Design the middle gear of a three-gear train, 300 a year. It runs in grease in a closed case at about 700 rpm, in both directions. On one side it meets a 20-tooth pinion at 60 mm centres, and on the other a 65-tooth wheel at 105 mm, all in line. Teeth are module 2 with a 20° pressure angle.

The pinion is 30 mm wide. The wheel is 16 mm wide, centred on the same plane, and floats 6 mm up and down with its shaft; it must stay in full mesh. The gear turns on two 6203 bearings (17 x 40 x 12) on a fixed pin. A spacer 6 mm long and 22 mm across keeps their inner rings apart. The worst tooth force is 300 N at each mesh, and both forces push the same way on the pin.

Centres of 60 and 105 mm with those neighbours give 40 teeth and an 84 mm tip diameter. The floating wheel sweeps 16 + 2 × 6 = 28 mm, so a 30 mm face keeps it in full mesh with 1 mm over at each end.

Tooth stress is low: 300 / (16 × 2) × 2.4 is about 23 MPa. Wear decides the material, because every tooth works on both flanks. I use 42CrMo4, turned, hobbed and induction-hardened. Each tooth is thinned by 0.08 mm for backlash.

The outer rings turn with the gear, so they need a tight fit: the seats are 39.99 mm. Each is 12 mm deep, with a 6 mm land between them to match the spacer. The land's 35 mm bore supports the outer rings and clears the spacer. Both seats are ground in one holding, so that the gear runs true.

CAD program (FreeCAD, mm):

```python
"""Idler."""

import math
import FreeCAD as App
import Part
from FreeCAD import Vector

K6 = 0.01
MODULE = 2
IDLER_TEETH = 40
BACKLASH = 0.08
GEAR_W = 30
IDLER_BEARING_D = 40
IDLER_BEARING_W = 12
IDLER_SEAT = IDLER_BEARING_D - K6  # N7: the outer rings turn


def polar(r, azimuth):
    a = math.radians(azimuth)
    return Vector(r * math.cos(a), r * math.sin(a), 0)


def section(*corners):
    """Half section of a round piece, from corners (diameter, z) or (diameter, z, chamfer)."""
    points = []
    for k, (d, z, *chamfered) in enumerate(corners):
        here = Vector(d / 2, 0, z)
        beside = [Vector(c[0] / 2, 0, c[1]) for c in (corners[k - 1], corners[(k + 1) % len(corners)])]
        points += [here + (p - here).normalize() * chamfered[0] for p in beside] if chamfered else [here]
    return Part.Face(Part.makePolygon(points + [points[0]]))


def tooth_gaps(teeth):
    """The gaps of an involute spur gear that has a tooth on +X."""
    pitch_r = MODULE * teeth / 2
    base, root, tip = pitch_r * math.cos(math.radians(20)), pitch_r - 1.25 * MODULE, pitch_r + 1.1 * MODULE
    involute = lambda r: math.tan(a := math.acos(min(base / r, 1))) - a
    half_gap = lambda r: math.degrees((math.pi * MODULE / 2 + BACKLASH) / (2 * pitch_r) + involute(r) - involute(pitch_r))
    start = max(base, root)
    radii = [start + (tip - start) * (k / 4) ** 1.5 for k in range(5)]
    edges = []
    for side in (1, -1):
        flank = [polar(r, side * half_gap(r)) for r in radii]
        spline = Part.BSplineCurve()
        spline.interpolate(flank)
        run = [Part.makeLine(polar(root, side * half_gap(root)), flank[0])] if start > root else []
        run += [spline.toShape(), Part.makeLine(flank[-1], Vector(tip + 1, 0, 0))]
        edges += run[::side]  # up one flank, down the other
    edges.append(Part.Arc(polar(root, -half_gap(root)), Vector(root, 0, 0), polar(root, half_gap(root))).toShape())
    gap = Part.Face(Part.Wire(edges))
    return [gap.rotated(Vector(0, 0, 0), Vector(0, 0, 1), (k + 0.5) * 360 / teeth) for k in range(teeth)]


def tip_d(teeth):
    return MODULE * (teeth + 2)


d, land = tip_d(IDLER_TEETH), IDLER_BEARING_D - 5
half = section((IDLER_SEAT, 0, 0.5), (d, 0, 1), (d, GEAR_W, 1), (IDLER_SEAT, GEAR_W, 0.5), (IDLER_SEAT, GEAR_W - IDLER_BEARING_W),
               (land, GEAR_W - IDLER_BEARING_W), (land, IDLER_BEARING_W), (IDLER_SEAT, IDLER_BEARING_W))
idler = half.revolve(Vector(0, 0, 0), Vector(0, 0, 1), 360)
# Half a pitch round, so that the seam falls in a gap and every tooth tip stays whole
idler = idler.rotated(Vector(0, 0, 0), Vector(0, 0, 1), 180 / IDLER_TEETH)
idler = idler.cut([gap.extrude(Vector(0, 0, GEAR_W)) for gap in tooth_gaps(IDLER_TEETH)])

result = idler
Part.show(result)
```
